In a surgical robot arm, this part joins the yaw reducer's output to the first link. The datum is the yaw axis and the reducer's output face, forward positive.
- On that face lies a centring flange, 54 mm in diameter and 3 mm thick. Eight M3 threads lie on a 40 mm circle.
- The link's flat face is parallel to the axis, 52 mm to one side. It has four M5 clearance holes on 20 x 34 mm, centred 34 mm forward, two 5 mm dowels 44 mm apart, and a 13 mm cable hole in the middle. The link's end reaches back to 4 mm forward of the datum.
- The fixed housing behind is 86 mm in diameter from -20 to -36 mm, then 104 mm. A 6 mm pin stands out of it radially at -26 mm, to a radius of 49.5 mm. In mid-swing, seen from the front, the pin is a quarter turn clockwise from the link. The reducer's fixed case, at most 84 mm in diameter, stands in front of the housing, from -20 to -1 mm.
- The joint swings ±110° and needs a hard stop just beyond.
- Six M4 housing screws on a 95 mm circle must stay within reach. They are evenly spaced, the nearest two 30° to each side of the pin, and their heads stand on the 104 mm step, up to -32 mm.
- A cover, 58.2 mm wide inside, goes over the cable. Two M3 screws from each side hold it, 21 and 42 mm forward and 32 mm from the axis toward the link.
- Loads: 54 N m about the axis, 60 N m of bending.
- 80 a year.

The part turns a round flange into a flat side face, so I mill it in one piece from aluminium plate: a 12 mm disc with a block 58 mm wide and 25 mm thick standing at its edge. The link is screwed to the block's outer face. Two dowels 44 mm apart take 60 N m as 1.4 kN each, so the M5 screws only clamp.

A recess of 54 mm in the disc's underside centres it. Eight M3 screws carry 54 N m at a 20 mm radius, 340 N each, by friction. At a coefficient of 0.15 that takes 2.3 kN of clamping force, which is all that a grade 8.8 screw gives, so they must be grade 12.9, tightened to 3 kN.

I use the fixed pin as the stop. A skirt 108 mm in diameter reaches back over the housing to within 1 mm of its step, and a groove inside it lets the pin pass. The lug left between the groove's ends meets the pin about 3.6° beyond the range. Two 5 mm holes in the disc let a key through to the housing's screws as the fork is turned. The cable enters through a 16 mm bore and leaves by the 13 mm hole.

The model, in FreeCAD:

```python
"""Fork."""

import math
import FreeCAD as App
import Part
from FreeCAD import Vector

YAW_D, YAW_HOUSING, YAW_STEP = 104, 60, 44
YAW_SWING, YAW_PIN, YAW_PIN_Z = 110, 6, 54
OVERRUN = 3  # degrees from the end of the range to the hard stop; the groove's rounded ends add 0.6
WAVE_OUTPUT_Z = 20
FORK_DISC, FORK_LONG, FORK_CABLE = 12, 54, 34
TUBE_FLANGE = (54, 3)
FORK_PIN = 5
OFFSET_Z = (52, 76)
CLEAR = {2: 2.4, 3: 3.4, 4: 4.5, 5: 5.5, 6: 6.6, 8: 9, 10: 11, 12: 13.5, 16: 17.5}
CENTRE = ((0, 0),)
TOP = App.Placement()
FRONT = App.Placement(Vector(), App.Rotation(Vector(0, 1, 0), Vector(0, 0, 1), Vector(1, 0, 0), "ZXY"))  # y, z; its normal is +x


def polar(r, angle, about=(0, 0)):
    return about[0] + r * math.cos(math.radians(angle)), about[1] + r * math.sin(math.radians(angle))


def ring(d, count, start=0.0, about=(0, 0)):
    return [polar(d / 2, start + 360 * k / count, about) for k in range(count)]


def grid(xs, ys, about=(0, 0)):
    return [(about[0] + x, about[1] + y) for x in xs for y in ys]


def corners(w, h, about=(0, 0)):
    return grid((-w / 2, w / 2), (-h / 2, h / 2), about)


FORK_SCREWS, FORK_PINS, FORK_COVER_SCREWS = corners(20, 34, (FORK_CABLE, 0)), grid((FORK_CABLE,), (-22, 22)), grid((-32,), (21, 42))


def arc_slot(r, start, end, pin):
    """A slot in which a pin at radius r runs from angle start to angle end, with 0.5 of room at each side."""
    short = math.degrees(0.5 / r)
    start, end = start + short, end - short
    middle, half = (start + end) / 2, (pin + 1) / 2

    def point(radius, angle, along=0.0):
        x, y = polar(radius, angle)
        dx, dy = polar(along, angle + 90)
        return Vector(x + dx, y + dy, 0)

    arcs = [
        Part.Arc(point(r + half, start), point(r + half, middle), point(r + half, end)),
        Part.Arc(point(r + half, end), point(r, end, half), point(r - half, end)),
        Part.Arc(point(r - half, end), point(r - half, middle), point(r - half, start)),
        Part.Arc(point(r - half, start), point(r, start, -half), point(r + half, start)),
    ]
    return Part.Face(Part.Wire([arc.toShape() for arc in arcs]))


def boss(d, z0, z1, points=CENTRE, on=TOP):
    normal = on.Rotation.multVec(Vector(0, 0, 1))
    return [Part.makeCylinder(d / 2, abs(z1 - z0), on.multVec(Vector(x, y, min(z0, z1))), normal) for x, y in points]


def drill(shape, d, z0, z1, points=CENTRE, on=TOP):
    for cylinder in boss(d, z0, z1, points, on):
        shape = shape.cut(cylinder)
    return shape


def bore(shape, d, mouth, floor, points=CENTRE, on=TOP, lead=0.5):
    """A hole with a 90 degree lead-in at its mouth."""
    shape = drill(shape, d, mouth, floor, points, on)
    inward = on.Rotation.multVec(Vector(0, 0, -1 if floor < mouth else 1))
    for x, y in points:
        shape = shape.cut(Part.makeCone(d / 2 + lead, d / 2, lead, on.multVec(Vector(x, y, mouth)), inward))
    return shape


def counterbore(shape, m, mouth, seat, floor, points=CENTRE, on=TOP):
    """For an ISO 4762 screw whose head bears on seat."""
    shape = drill(shape, CLEAR[m], mouth, floor, points, on)
    return drill(shape, {3: 6, 4: 8, 5: 9.5, 6: 11, 8: 14}[m], mouth, seat, points, on)


YAW_OUTPUT = YAW_HOUSING + WAVE_OUTPUT_Z
# the frame of the link's face: x along the yaw axis, z toward the link
FORK_SIDE = App.Placement(Vector(), App.Rotation(Vector(0, 0, 1), Vector(-1, 0, 0), Vector(0, -1, 0), "ZXY"))


def make_fork():
    """A lug inside its skirt meets the yaw housing's pin."""
    skirt, lug, end = YAW_STEP + 1 - YAW_OUTPUT, YAW_PIN_Z - YAW_PIN / 2 - 0.5 - YAW_OUTPUT, 180 - YAW_SWING - OVERRUN
    fork = boss(YAW_D + 4, skirt, FORK_DISC)[0]
    fork = fork.cut(Part.makeBox(120, 60 - OFFSET_Z[0], FORK_DISC - 3, Vector(-60, -60, 3)))
    fork = drill(fork, YAW_D - 1, skirt, lug)
    fork = drill(fork, 87.2, lug, 0)
    slot = arc_slot(46.5, end, 360 - end, 9)
    slot.translate(Vector(0, 0, lug))
    fork = fork.cut(slot.extrude(Vector(0, 0, -lug))).removeSplitter()
    fork = drill(fork, 5, 0, FORK_DISC, [polar(47.5, side * 135) for side in (-1, 1)])  # a key reaches the yaw housing's screws through these
    block = Part.makeBox(58, OFFSET_Z[0] - 27, FORK_LONG - FORK_DISC, Vector(-29, -OFFSET_Z[0], FORK_DISC))
    block = block.makeFillet(4, [e for e in block.Edges if e.BoundBox.ZLength > 1])
    fork = fork.fuse(block).removeSplitter()
    fork = drill(fork, TUBE_FLANGE[0], 0, TUBE_FLANGE[1])
    fork = bore(fork, 16, FORK_DISC, 0, lead=1)
    fork = counterbore(fork, 3, FORK_DISC, 8, 0, ring(40, 8))
    for side in (-1, 1):
        fork = drill(fork, 3, side * 29, side * 19, FORK_COVER_SCREWS, FRONT)
    fork = bore(fork, FORK_PIN - 0.02, OFFSET_Z[0], OFFSET_Z[0] - 10, FORK_PINS, FORK_SIDE, 0.3)
    fork = drill(fork, 5, OFFSET_Z[0], OFFSET_Z[0] - 15, FORK_SCREWS, FORK_SIDE)
    fork = drill(fork, 13, OFFSET_Z[0], 20, [(FORK_CABLE, 0)], FORK_SIDE)
    return fork.removeSplitter()


result = make_fork()
Part.show(result)
```
